- Holds a handwheel on the end of its shaft.
- Handwheel: 9 mm bore with an open keyway that reaches 5.9 mm from the axis. Its outer face stands 1 mm beyond the shaft's end.
- Screw: M5 x 10 socket head, head 8.5 mm across, into an M5 thread 8 mm deep in the shaft.
- The screw's pull must go into the handwheel, not the shaft.
- Coolant; taken off for service.
- 1,500 a year.

The screw's head is smaller than the handwheel's bore, so it cannot hold the wheel by itself. The washer spreads its pull onto the hub's face.

At 16 mm across it reaches 8 mm from the axis, which leaves 2.1 mm of bearing beyond the keyway and closes the keyway's end. The 5.5 mm hole clears the screw.

Thickness is 2.5 mm. The screw then passes 2.5 mm of washer and the 1 mm gap, and engages 6.5 mm of thread without reaching the bottom.

It is a plain ring, turned and parted from free-cutting steel bar, with its outer edge chamfered for the hand and blackened against rust.

CAD program (CadQuery, mm):

```python
"""End washer."""

import cadquery as cq

EDGE = 0.5
WASHER_D, WASHER_H, WASHER_BORE = 16, 2.5, 5.5

result = (
    cq.Workplane("XY")
    .circle(WASHER_D / 2)
    .extrude(WASHER_H)
    .faces(">Z")
    .edges()
    .chamfer(EDGE)
    .faces("<Z")
    .workplane()
    .hole(WASHER_BORE)
)
```
